- The operator turns this ring by four handles to raise an ellipsometer's wafer stage. Heights count from the pedestal's top, radii from the lift axis.
- Below: the fixed pedestal, Ø87, at 0.
- Lift gear, which the ring must turn: hub Ø47.97, top at +8, with four M2.5 threads on Ø42.
- Fixed guide neck through the middle: Ø34, up to +10.5.
- Handles: four steel bars Ø4.03, 90° apart, each held over 12 mm and reaching out to radius 76.
- Above, with the stage at its lowest: a plate at +13.5, and two thumbwheels at +8 from radius 46.8 outward. The handles sweep under the wheels.
- Someone may lean on a handle's end with 130 N.
- Clean room, 20 to 25 °C. Thirty a year.

Height is what this ring is short of, so the levels were set first. Its underside runs 0.3 mm above the pedestal. The handle holes lie 5 mm above that underside, which puts the handles' tops at +7.3, 0.7 mm under the thumbwheels; 1 mm higher and they would collide.

A Ø48 pocket, 7.7 mm deep, drops over the gear's hub and centres the ring. The 3 mm left above it takes four countersunk M2.5 screws, so the top stays flat at +11, 2.5 mm below the plate. The Ø34.6 bore clears the fixed neck by 0.3 mm.

The ring is turned from aluminium 6061-T6 at Ø87, level with the pedestal's side, then drilled and reamed for press-fitted handles. With 130 N on an end 32.5 mm out, the hole's mouth sees 130/(4 × 12) + 6 × 130 × 38.5/(4 × 12²), about 55 MPa, which this alloy carries easily. Black anodising finishes it.

The model, in build123d:

```python
"""Height ring. z = 0 is its underside, 0.3 mm above the pedestal's top."""

import math
from build123d import *

CLEARANCE = {2: 2.4, 2.5: 2.9, 3: 3.4, 4: 4.5, 5: 5.5, 6: 6.6, 8: 9}
SUNK_HEAD = 2.24  # ISO 10642, times the thread
DRILL_POINT = 0.3  # height of a 118 degree point, times the diameter
EDGE = 0.4
FOOT_H = 3
POST_DROP = 5
BASE_H = 60
SKIRT_Z = FOOT_H + POST_DROP
DECK = SKIRT_Z + BASE_H
PLATE_T = 15
PAD_H = 2
PLATE_Z = DECK + PAD_H
PLATE_TOP = PLATE_Z + PLATE_T
PEDESTAL_D = 87
PEDESTAL_H = 44
CORNERS = (45, 135, 225, 315)
NECK_ROOM = 34.6
TEETH_T = 4.8
GEAR_DRUM_L = 5
GEAR_HUB = 48
GEAR_H = 21
GEAR_SCREW_R = 21
RETAINER_T = 3
GEAR_PLAY = 0.2
RETAINER_Z = PLATE_TOP + PEDESTAL_H - RETAINER_T
TEETH_Z = RETAINER_Z - GEAR_PLAY - TEETH_T
GEAR_Z = TEETH_Z - GEAR_DRUM_L
HEIGHT_RING_Z, HEIGHT_RING_T = PLATE_TOP + PEDESTAL_H + 0.3, 10.7
HANDLE_D = 4
HANDLE_UP = 5
HANDLES = (0, 90, 180, 270)
HANDLE_IN = 12
UP = (Align.CENTER, Align.CENTER, Align.MIN)
TOP = Rot(0, 0, 0)
RIGHT = Rot(0, 90, 0)


def level(points, z, way=TOP):
    """Places at the points (x, y) on the level z."""
    return [Pos(x, y, z) * way for x, y in points]


def circle(radius, angles):
    return [(radius * math.cos(math.radians(a)), radius * math.sin(math.radians(a))) for a in angles]


def radial(radius, angles, z):
    """Places round the z axis that look outward."""
    return [Rot(0, 0, a) * Pos(radius, 0, z) * RIGHT for a in angles]


GEAR_SCREWS = circle(GEAR_SCREW_R, CORNERS)


def outline(*points):
    """Half section of a turned piece through the points (diameter, z)."""
    with BuildSketch(Plane.XZ) as section:
        with BuildLine():
            Polyline(*[(d / 2, z) for d, z in points], close=True)
        make_face()
    return section.sketch


def steps(start, *stages, bore=0):
    """Half section of a stepped round that begins at z = start; a stage is (diameter, z of its end)."""
    points = [(bore, start)]
    for d, end in stages:
        points += [(d, points[-1][1]), (d, end)]
    return outline(*points, (bore, points[-1][1]))


def rims(part, *which):
    """The circular edges (diameter, z) about the z axis."""
    circles = part.edges().filter_by(GeomType.CIRCLE)
    return [e for e in circles for d, z in which if abs(2 * e.radius - d) < 0.001 and (e.arc_center - Vector(0, 0, z)).length < 0.001]


def drill(d, depth):
    point = Solid.make_cone(d / 2, 0, DRILL_POINT * d, Plane((0, 0, -depth), z_dir=(0, 0, -1)))
    add(Solid.make_cylinder(d / 2, depth, Plane((0, 0, 0), z_dir=(0, 0, -1))).fuse(point), mode=Mode.SUBTRACT)


def countersink(m, depth, sunk=0):
    mouth, hole = SUNK_HEAD * m / 2 + sunk + EDGE, CLEARANCE[m] / 2
    down = Plane((0, 0, EDGE), z_dir=(0, 0, -1))
    add(Solid.make_cone(mouth, hole, mouth - hole, down).fuse(Solid.make_cylinder(hole, depth + EDGE, down)), mode=Mode.SUBTRACT)


with BuildPart() as ring:
    revolve(steps(0, (PEDESTAL_D, HEIGHT_RING_T), bore=NECK_ROOM))
    Cylinder(GEAR_HUB / 2, GEAR_Z + GEAR_H - HEIGHT_RING_Z, align=UP, mode=Mode.SUBTRACT)
    chamfer(rims(ring, (PEDESTAL_D, 0), (PEDESTAL_D, HEIGHT_RING_T)), EDGE)
    with Locations(level(GEAR_SCREWS, HEIGHT_RING_T)):
        countersink(2.5, HEIGHT_RING_T)
    with Locations(radial(PEDESTAL_D / 2, HANDLES, HANDLE_UP)):
        drill(HANDLE_D, HANDLE_IN + 1)

result = ring.part
```
